Inside the chest of a hand-posed puppet, a drinking straw serves as the spine. This part ties it to the two straws that cross behind it.

- Spine: 7.2 mm diameter, along x from -20 to +23 mm, axis at y = 0, z = 0. Flexible joints begin at both ends, so stay within its length.
- Cross straws: 7.2 mm diameter, parallel to y, at x = -9 and +9, z = -7.3.
- The spine must neither slide nor turn in normal posing.
- Worst load: 15 mN m bending the spine in the x-z plane.
- Room: the chest's front wall is at z = +6 and a back plate at z = -14.
- It has to come apart again without adhesive, by hand.
- Dry studio; 50 a year.

The spine has to be gripped along its length and pinned to two straws behind it, and one folded strip does both. I cut it from 2 mm EVA foam, 43 mm long like the spine, and curl it into a hairpin over a warm form.

The fold's inside radius is 3 mm, against the straw's 3.6. Once the cross straws are in, the foam is stretched about 7% round the spine (1.9 mm on 26.7), and that stretch is the grip.

Both ears have 6.35 mm punched holes at x = -9 and +9, tight on 7.2 mm straws. The bending load becomes a pair of forces 18 mm apart: 15 / 18 = 0.8 N on each straw. The ears run 6 mm past the hole centres, which leaves 2.8 mm of foam and ends at z = -13.3, clear of the back plate. On the straw the fold reaches z = +5.6. The corners are rounded to 4 mm.

The part in build123d (millimetres):

```python
"""Spine wrap."""

from dataclasses import dataclass
from functools import cache
from math import cos, radians, tan
from build123d import *

FOAM = 2  # closed-cell EVA craft foam
PIN_HOLE = 6.35
RIB_SEAT = 5  # from the middle of a bellows in the spine to the mouths of the straws that take its ends
PIN_XL = 43
CROSS = 7.3  # between the axes of two straws that cross
GRIP_R = 3  # inside a relaxed wrap: its straw stretches it 7% between the pins, and that is the friction
WRAP_EAR = 6
NECK_AT = -25
STRAW_SPACING = 18  # shoulder straw to rib straw
SPINE_FROM = NECK_AT + RIB_SEAT


@dataclass(frozen=True)
class Bend:
    """The foam left of the line from start to end curls down through an angle, round an inside radius."""

    start: tuple
    end: tuple
    angle: float
    radius: float

    @property
    def k(self):
        return k_factor(self.radius)

    @property
    def allowance(self):
        return allowance(self.angle, self.radius)

    @property
    def frame(self):
        return Plane(self.start, x_dir=Vector(self.end) - Vector(self.start), z_dir=(0, 0, 1)).location

    def mirrored(self):
        return Bend((self.end[0], -self.end[1]), (self.start[0], -self.start[1]), self.angle, self.radius)

    def opened(self, angle):
        """The same crease, sprung back to a smaller angle."""
        return Bend(self.start, self.end, angle, round(self.allowance / radians(angle) - FOAM / 2, 1))


@dataclass(frozen=True)
class Pattern:
    """A flat blank and its bends. The outer face round base stays flat, on the plane at."""

    blank: Face
    bends: tuple = ()
    base: tuple = (0, 0)
    at: Plane = Plane.XY


def k_factor(radius):
    return 0.38 if radius <= FOAM else 0.43 if radius <= 3 * FOAM else 0.5


def allowance(angle, radius):
    return radians(angle) * (radius + k_factor(radius) * FOAM)


def strip(x0, x1, y0, y1):
    return Face(Wire.make_polygon([(x0, y0), (x1, y0), (x1, y1), (x0, y1)]))


def curled(zone, bend):
    """The part of a blank that lies in a bend, in the bend's frame; its cut edges stay square to the sheet."""
    box, outer, neutral = zone.bounding_box(), bend.radius + FOAM, bend.allowance / radians(bend.angle)
    axis = Axis((0, 0, -outer), (-1, 0, 0))
    if abs(zone.area - box.size.X * bend.allowance) < 1e-4:
        return Solid.revolve(Plane.XZ * strip(box.min.X, box.max.X, -FOAM, 0), bend.angle, axis)

    def seen_from_axis(wire, height):
        def spot(p):
            return Vector(p.X, height * tan((p.Y - bend.allowance / 2) / neutral), height - outer)

        def edge(e):
            way = e % 0
            if e.geom_type == GeomType.LINE and min(abs(way.X), abs(way.Y)) < 1e-6:
                return Edge.make_line(spot(e @ 0), spot(e @ 1))
            return Edge.make_spline([spot(e @ (k / 16)) for k in range(16 + (not e.is_closed))], periodic=e.is_closed)

        return Wire([edge(e) for e in wire.edges()])

    def wedge(wire):
        heights = (bend.radius * cos(radians(bend.angle / 2)) / 2, outer + 1)
        return Solid.make_loft([seen_from_axis(wire, h) for h in heights], ruled=True)

    tube = Solid.revolve(Plane.XZ * strip(box.min.X - 1, box.max.X + 1, -FOAM, 0), bend.angle + 20, axis).rotate(axis, -bend.angle / 2 - 10)
    solid = tube & wedge(zone.outer_wire())
    for hole in zone.inner_wires():
        solid -= wedge(hole)
    return solid.solid().rotate(axis, bend.angle / 2)


def folded(pattern):
    """The blank with its bends made, in the order listed."""
    panels, solids = [(pattern.blank, pattern.at.location)], []
    for bend in pattern.bends:
        frame, outer = bend.frame, bend.radius + FOAM
        band = frame * strip(0, (Vector(bend.end) - Vector(bend.start)).length, 0, bend.allowance)
        beyond = frame * Pos(0, 0, -outer) * Rot(-bend.angle, 0, 0) * Pos(0, -bend.allowance, outer) * frame.inverse()
        face, place = panels.pop(max(range(len(panels)), key=lambda k: sum(f.area for f in panels[k][0].intersect(band) or [])))
        solids += [place * frame * curled(frame.inverse() * zone, bend) for zone in face.intersect(band).faces()]
        for rest in (face - band).faces():
            flap = (frame.inverse() * rest).bounding_box().min.Y > 1e-3
            panels.append((rest, place * beyond if flap else place))
    solids += [place * Solid.extrude(face, (0, 0, -FOAM)) for face, place in panels]
    return solids[0].fuse(*solids[1:], tol=1e-4) if solids[1:] else solids[0]


def outline(*corners):
    """A blank that is symmetric about x, from its corners (x, y) or (x, y, radius) on the +y side."""
    corners = [*corners, *((c[0], -c[1], *c[2:]) for c in reversed(corners) if c[1])]
    with BuildSketch() as sketch:
        Polygon(*(c[:2] for c in corners), align=None)
        for x, y, radius in (c for c in corners if any(c[2:])):
            fillet(sketch.vertices().sort_by_distance((x, y, 0))[0], radius)
    face = sketch.face()
    return face if face.normal_at().Z > 0 else -face


def pairs(*spots):
    return [(x, side * y) for x, y in spots for side in (1, -1)]


def hairpin(blank, half_long, grip=GRIP_R):
    """A strip folded round a straw that lies along x, with both ears hanging towards -z."""
    turn = allowance(180, grip)
    bend = Bend((-half_long, -turn / 2), (half_long, -turn / 2), 180, grip)
    return Pattern(blank, (bend,), (0, -turn / 2 - 1), Plane((0, -grip - FOAM, turn / 2), x_dir=(1, 0, 0), z_dir=(0, -1, 0)))


def behind(distance, grip=GRIP_R):
    """Where a point so far behind a wrapped straw lies in the wrap's blank."""
    return allowance(180, grip) / 2 + distance


def wrap_blank(x0, x1, pins, corner, hole=behind(CROSS)):
    with BuildSketch() as blank:
        add(outline((x0, hole + WRAP_EAR, corner), (x1, hole + WRAP_EAR, corner)))
        with Locations(pairs(*((x, hole) for x in pins))):
            Circle(PIN_HOLE / 2, mode=Mode.SUBTRACT)
    return blank.face()


@cache
def spine_wrap_pattern():
    return hairpin(wrap_blank(SPINE_FROM, SPINE_FROM + PIN_XL, [-STRAW_SPACING / 2, STRAW_SPACING / 2], 4), PIN_XL)


def spot(link, *point):
    return (link * Pos(*point)).position


with BuildPart() as wrap:
    add(folded(spine_wrap_pattern()))

result = wrap.part
```
